The right flank of a cleaning robot needs a cover over its drive wheel and electronics. Distances are in mm outward from the centre line, along from mid-length (nose negative) and up from the floor. The tyre's outer face is 195 out, and a steel upright 174 out has fixing points 46 and 96 along, at heights 200 and 380: a screw hole at (46, 380), and at the other three keyholes, into which the cover drops by 10. The cover laps a front shell that ends at -22, meets a rear shell at 117, and stops under a collar at height 449.5 + 0.265 × the distance along. It holds a light strip, 17 × 260 × 1.5, centred at (7.5, 297), with a lamp board behind it 196 out that is fixed at (-6, 212) and (-6, 382). A hinged hand flap, 89 × 33, sits at (65, 415); lifting loads pass into steel behind it. Shelving scrapes the cover; 4,000 a year.

The panel carries no lifting load, so it can be a plain cover: ABS, injection moulded with a 3 mm wall, and painted.

Its skin stands about 215 out at the wheel. Less the wall, that leaves some 17 to the tyre. Four bosses, 10 across, bridge the gap to the upright and have 3.85 pilots for 4.8 thread-forming screws. Three of these go in first, as studs for the keyholes; the fourth then holds the panel down. Two slimmer ones, 6.5 across, end 196 out and hold the lamp board.

The light strip lies in a rebate 1.5 deep. The opening through the wall is 2 smaller all round than the strip, which leaves a ledge to bond it to.

The flap's opening is some 1.5 larger than the flap both ways. Flats on the inside above and below it seat the hinge and the flap's stop, since the skin itself is curved. The front edge is bevelled and clears the front shell by 0.4 where it laps it. The seam at the rear is 0.6.

CAD program (FreeCAD, mm):

```python
"""Right panel."""

import math
import FreeCAD as App
import Part
from FreeCAD import Vector

X, Y, Z = Vector(1, 0, 0), Vector(0, 1, 0), Vector(0, 0, 1)
SIDES = (1, -1)  # left, right
WALL = 3
SEAM = 0.6
PILOT = 3.85
FOOT = [(0, -232), (63, -228), (114, -218), (152, -202), (177, -164), (194, -88), (201, -30), (205, 44), (200, 115), (178, 168), (140, 210), (85, 240), (0, 255)]
WAIST = [(0, -226), (61, -222), (113, -210), (151, -189), (172, -147), (185, -80), (192, -28), (195, 44), (189, 112), (170, 160), (132, 200), (80, 228), (0, 243)]
ORANGE_LOW = [(0, -200), (130, -185), (195, -120), (213, -30), (215, 30), (213, 80), (208, 117), (196, 157), (173, 193), (138, 223), (95, 245), (54, 257), (0, 263)]
ORANGE_HIGH = [(0, -200), (125, -185), (187, -120), (205, -30), (207, 30), (205, 80), (200, 117), (188, 155), (166, 189), (133, 218), (91, 239), (52, 251), (0, 257)]
WAIST_PLANE = (449.5, 0.265)
HEM = 34
BELT_LINE = 124
SHELL_END = -22
PANEL_Y = (-31, 117)
RIDGE_SLOPE = 0.58
STRIP_AT, STRIP_W, STRIP_L, STRIP_SKEW, STRIP_T = (210, 7.5, 297), 17, 260, 7, 1.5
FLAP_AT = (206.3, 65, 415)
FLAP_W = 89
FLAP_H = 33
FLAP_PAD = -3.6
FLAP_HINGE_W = 50
PANEL_SCREWS, PANEL_STUDS = [(46, 380)], [(46, 200), (96, 200), (96, 380)]
LAMP_X = 196
LAMP_SCREWS = [(-6, STRIP_AT[2] + s * 85) for s in SIDES]
SIDE_WALL_X = 174

XY = App.Placement()
YZ = App.Placement(Vector(0, 0, 0), App.Rotation(Vector(1, 1, 1), 120))  # x along y, y along z


def placed(place, shape):
    return shape.transformed(place.toMatrix())


def span(x0, x1, y0, y1, z0, z1):
    return Part.makeBox(abs(x1 - x0), abs(y1 - y0), abs(z1 - z0), Vector(min(x0, x1), min(y0, y1), min(z0, z1)))


def rod(at, way, d, length, draft=0):
    """A round rod from at; with draft it narrows along its way."""
    return Part.makeCone(d / 2, d / 2 - length * math.tan(math.radians(draft)), length, Vector(*at), way)


def boss(at, way, d, pilot, length=60):
    """A cored boss, from its seat toward the wall that it stands on."""
    return rod(at, way, d, length, -0.6).cut(rod(at, way, pilot, length, 0.6))


def outline(points, z, inset=0):
    """A closed counterclockwise outline, moved in by inset; a third number rounds that corner."""
    corners = []
    for k, (x, y, *radius) in enumerate(points):
        before, after = points[k - 1], points[(k + 1) % len(points)]
        corner = Vector(x, y, z)
        back = (corner - Vector(before[0], before[1], z)).normalize()
        on = (Vector(after[0], after[1], z) - corner).normalize()
        normal = Z.cross(back) + Z.cross(on)
        miter = normal * (2 / normal.dot(normal))
        corner = corner + miter * inset
        r = radius[0] - inset if radius else 0
        reach = r * math.tan(back.getAngle(on) / 2)
        middle = corner + miter * r - normal * (r / normal.Length)
        corners.append((corner - back * reach, middle, corner + on * reach, r))
    edges = []
    for k, (start, middle, end, r) in enumerate(corners):
        edges.append(Part.LineSegment(corners[k - 1][2], start).toShape())
        if r:
            edges.append(Part.Arc(start, middle, end).toShape())
    return Part.Wire(edges)


def prism(place, points, start, length, draft=0):
    """An outline drawn along the normal of its place; with draft it narrows on its way."""
    base = outline(points, start)
    if draft:
        end = outline(points, start + length, abs(length) * math.tan(math.radians(draft)))
        solid = Part.makeLoft([base, end], True, True)
    else:
        solid = Part.Face(base).extrude(Z * length)
    return placed(place, solid)


def pad(place, y, z, w, h, r, length, draft=0):
    """A rounded rectangle drawn from height z."""
    points = [(-w / 2, y - h / 2, r), (w / 2, y - h / 2, r), (w / 2, y + h / 2, r), (-w / 2, y + h / 2, r)]
    return prism(place, points, z, length, draft)


def height(plane, y):
    return plane[0] + plane[1] * y


def above(plane, lift=0):
    return prism(YZ, [(-400, height(plane, -400) + lift), (400, height(plane, 400) + lift), (400, 900), (-400, 900)], -400, 800)


def both(half):
    """The whole of an outline whose left half is given."""
    return [*half, *[(-x, y) for x, y in half[::-1] if x]]


def mix(a, b, t):
    return [(p[0] + (q[0] - p[0]) * t, p[1] + (q[1] - p[1]) * t) for p, q in zip(a, b)]


def inward(half, inset):
    """A plan moved in along its normals."""
    ring, moved = [Vector(x, y, 0) for x, y in both(half)], []
    for k in range(len(half)):
        back, on = ring[k] - ring[k - 1], ring[k + 1] - ring[k]
        way = (back * (on.Length / back.Length) + on * (back.Length / on.Length)).normalize()
        step = inset[k] if isinstance(inset, list) else inset
        moved.append((ring[k].x - way.y * step if half[k][0] else 0, ring[k].y + way.x * step))
    return moved


def spline(points, way, knots):
    """A smooth cubic through points at the given knots; way is its derivative at both ends."""
    steps = [b - a for a, b in zip(knots, knots[1:])]
    chords = [(b - a) * (1 / h) for a, b, h in zip(points, points[1:], steps)]
    ratios, speeds = [0], [way]
    for k in range(1, len(steps)):
        h0, h1 = steps[k - 1], steps[k]
        pivot = 2 * (h0 + h1) - h1 * ratios[-1]
        speeds.append((chords[k - 1] * (3 * h1) + chords[k] * (3 * h0) - speeds[-1] * h1) * (1 / pivot))
        ratios.append(h0 / pivot)
    speeds.append(way)
    for k in range(len(steps) - 1, 0, -1):
        speeds[k] = speeds[k] - speeds[k + 1] * ratios[k]

    poles = [points[0], points[0] + way * (steps[0] / 3)]
    for k in range(1, len(steps)):
        h0, h1 = steps[k - 1], steps[k]
        poles.append(points[k] + speeds[k] * ((h0 + h1) / 3) + speeds[k + 1] * (h0 / 3) - chords[k] * h0)
    poles += [points[-1] - way * (steps[-1] / 3), points[-1]]
    curve = Part.BSplineCurve()
    curve.buildFromPolesMultsKnots(poles, [4] + [1] * (len(knots) - 2) + [4], knots, False, 3)
    return curve


def form(rows, ruled=False, seam_at_tail=False):
    """A smooth body through rows of (plan, plane or height)."""
    start = (len(rows[0][0]) - 1) * seam_at_tail
    rings = [both(half)[start:] + both(half)[:start] for half, _ in rows]
    middle = rings[len(rings) // 2]
    knots = [0.0]
    for a, b in zip(middle, middle[1:] + middle[:1]):
        knots.append(knots[-1] + math.dist(a, b))
    planes = [plane if isinstance(plane, tuple) else (plane, 0) for _, plane in rows]
    way = X * (-1 if seam_at_tail else 1)
    sections = []
    for ring, plane in zip(rings, planes):
        points = [Vector(x, y, height(plane, y)) for x, y in ring + ring[:1]]
        sections.append(Part.Wire([spline(points, way, knots).toShape()]))
    return Part.makeLoft(sections, True, ruled, False, 8)


def lifted(plane, lift):
    return (plane[0] + lift, plane[1])


def between(a, b, t):
    return (a[0] + (b[0] - a[0]) * t, a[1] + (b[1] - a[1]) * t)


def front_form(inset):
    return form([(inward(mix(FOOT, WAIST, t), inset), between((BELT_LINE, 0), WAIST_PLANE, t)) for t in (-0.45, 1.25)], True, True)


def orange_plan(z, inset):
    """The sides are upright up to 135 and lean in above it; the tail flares toward its ridge and a little toward its foot."""
    plan = mix(ORANGE_LOW, ORANGE_HIGH, max(z - 135, 0) / 295)
    flare = 11 * (max(z - 415, 0) / 65) ** 2 + 2.5 * (min(max(165 - z, 0), 60) / 43) ** 2
    return inward(plan, [inset - flare * min(max(y - 117, 0) / 125, 1) for _, y in plan])


def orange_form(inset):
    walls = form([(orange_plan(z, inset), z) for z in range(-10, 560, 33)])
    slope = form([(inward(WAIST, inset * 1.15 - 1 - RIDGE_SLOPE * drop), lifted(WAIST_PLANE, -drop)) for drop in (70, -25)], True)
    return walls.cut(above(WAIST_PLANE, -65).cut(slope))


def on_panel(at, yaw):
    """Where a flat piece lies in the left panel, which leans in with height."""
    return App.Placement(Vector(*at), App.Rotation(Y, -1.55) * App.Rotation(Z, yaw)) * YZ


STRIP_PLACE, FLAP_PLACE = on_panel(STRIP_AT, -1.3), on_panel(FLAP_AT, 3.3)


def strip_outline(grow):
    w, h, skew = STRIP_W / 2 + grow, STRIP_L / 2 + grow, STRIP_SKEW / 2
    return [(-w, -h - skew, 1.5), (w, -h + skew, 5), (w, h + skew, 1.5), (-w, h - skew, 5)]


def panel_plan(inset):
    """The side panel as seen from the side, and the bevel along its front edge."""
    front, rear = PANEL_Y[0] + inset, PANEL_Y[1] - SEAM / 2 + 10 * inset
    top = lambda y: height(WAIST_PLANE, y) - SEAM + 3 * inset
    edge = prism(YZ, [(front - 0.5, HEM - 1.5 - 3 * inset, 6), (rear + 1, HEM - 1.5 - 3 * inset), (rear + 1, top(rear + 1) + 0.2), (front - 0.5, top(front) + 0.2, 12)], 180, 40, 1)
    bevel_place = App.Placement(Vector(202 - inset, PANEL_Y[0], 430), App.Rotation(Y, -1.45) * App.Rotation(Z, -11))
    bevel = placed(bevel_place, span(0, 30, -20, 60, -450, 60))
    return edge.cut([bevel, span(170, 230, rear, rear + 10, 0, 600)])


def make_left_panel():
    panel = orange_form(0).common(panel_plan(0))
    bosses = [boss((SIDE_WALL_X, y, z), X, 10, PILOT) for y, z in PANEL_SCREWS + PANEL_STUDS]
    lamp_bosses = [boss((LAMP_X, y, z), X, 6.5, 2.3, 30) for y, z in LAMP_SCREWS]
    panel = panel.cut(orange_form(WALL).common(panel_plan(WALL)).cut(lamp_bosses))
    mid_wall = orange_form(WALL / 2)  # the bosses end inside the wall
    panel = panel.fuse([b.common(mid_wall) for b in bosses]).removeSplitter()
    panel = panel.cut(front_form(-0.4).common(span(150, 250, -60, SHELL_END + 0.5, 0, 500)))
    panel = panel.cut([prism(STRIP_PLACE, strip_outline(0.3), -STRIP_T, 6), prism(STRIP_PLACE, strip_outline(-2), -6, 8)])
    flats = [pad(FLAP_PLACE, s * 20.5, -1.5, FLAP_HINGE_W + 2, 8, 1, FLAP_PAD + 1.5, 4) for s in SIDES]  # flats for the flap's hinge and its stop
    panel = panel.fuse(flats).removeSplitter()
    return panel.cut(pad(FLAP_PLACE, 0, -5.5, FLAP_W + 0.9, FLAP_H + 0.9, 3, 12, -4))


piece = make_left_panel()

result = piece.mirror(Vector(0, 0, 0), X)
Part.show(result)
```
